Customers of a vending kiosk take a spoon through an opening 96 mm wide and 120 mm high in the door, and this part closes it from behind against dust and is pushed up by hand. It runs in two upright guides whose grooves are 116.8 mm apart at their floors and 2.3 mm wide, with corners of 2.5 mm radius; the grooves' end stops lie 66 mm below and 176 mm above the opening's centre. It must clear at least 90 mm of the opening's height, close again unaided, and stand public use and daily wiping. Yearly need: 300.

A flat plate does the whole job, so I cut it by laser from 1.5 mm stainless sheet, which needs no coating that fingers would wear off. In the 2.3 mm groove that leaves 0.8 mm of play, enough to slide freely with some dirt in it.

The width of 116 mm leaves 0.8 mm between the grooves and covers the opening by 10 mm on each side. The height of 132 mm covers it by 6 mm above and below. Between stops 242 mm apart it can rise by 110 mm, and its lower edge then clears 104 mm of the opening. The corners have a radius of 3 mm, so they don't ride up on the 2.5 mm corners of the grooves.

It weighs 116 × 132 × 1.5 mm × 8 g/cm³, about 0.18 kg, and falls shut by itself. There is no handle: a flat hand has to push it up, which is the price of a smooth face.

The lower edge lies on the customer's fingers while a spoon is taken, and the laser alone would leave it sharp. So the edges are rounded by 0.3 mm on both faces, all the way round, on an edge-rounding machine after the cutting. That leaves 0.9 mm of the edge flat.

CAD program (OpenSCAD, mm):

```openscad
// Spoon flap, shut, where it stands in the kiosk: x from the kiosk's middle, y inward from the door's face, z up from the floor.
// The centre of the door's opening lies at x = -350, z = 1375.

$fn = 96;

SKIN = 1.5;
STRIP_X = -350;  // the middle of the opening and of the flap
PLATE_T = 4;
PLATE_Y = SKIN + PLATE_T;
SHUTTER_Y = [PLATE_Y + 0.4, PLATE_Y + 0.4 + SKIN];
FLAP_W = 116;
FLAP_Z = [1309, 1441];
FLAP_R = 3;
FLAP_EDGE_R = 0.3;  // the lower edge lies on the customer's fingers

function about(middle, width) = [middle - width / 2, middle + width / 2];

// A disc on z = 0 with both rims rounded by edge_r.
module rounded_disc(r, h, edge_r) {
    rotate_extrude()
        intersection() {
            offset(r = edge_r) offset(delta = -edge_r)
                translate([-r, 0]) square([2 * r, h]);
            square([r, h]);
        }
}

// A plate between limits, with corner radius r along y and all its rims rounded by edge_r.
module rounded_plate(x, y, z, r, edge_r) {
    hull()
        for (cx = [x[0] + r, x[1] - r], cz = [z[0] + r, z[1] - r])
            translate([cx, y[0], cz])
                rotate([-90, 0, 0])
                    rounded_disc(r, y[1] - y[0], edge_r);
}

rounded_plate(about(STRIP_X, FLAP_W), SHUTTER_Y, FLAP_Z, FLAP_R, FLAP_EDGE_R);
```
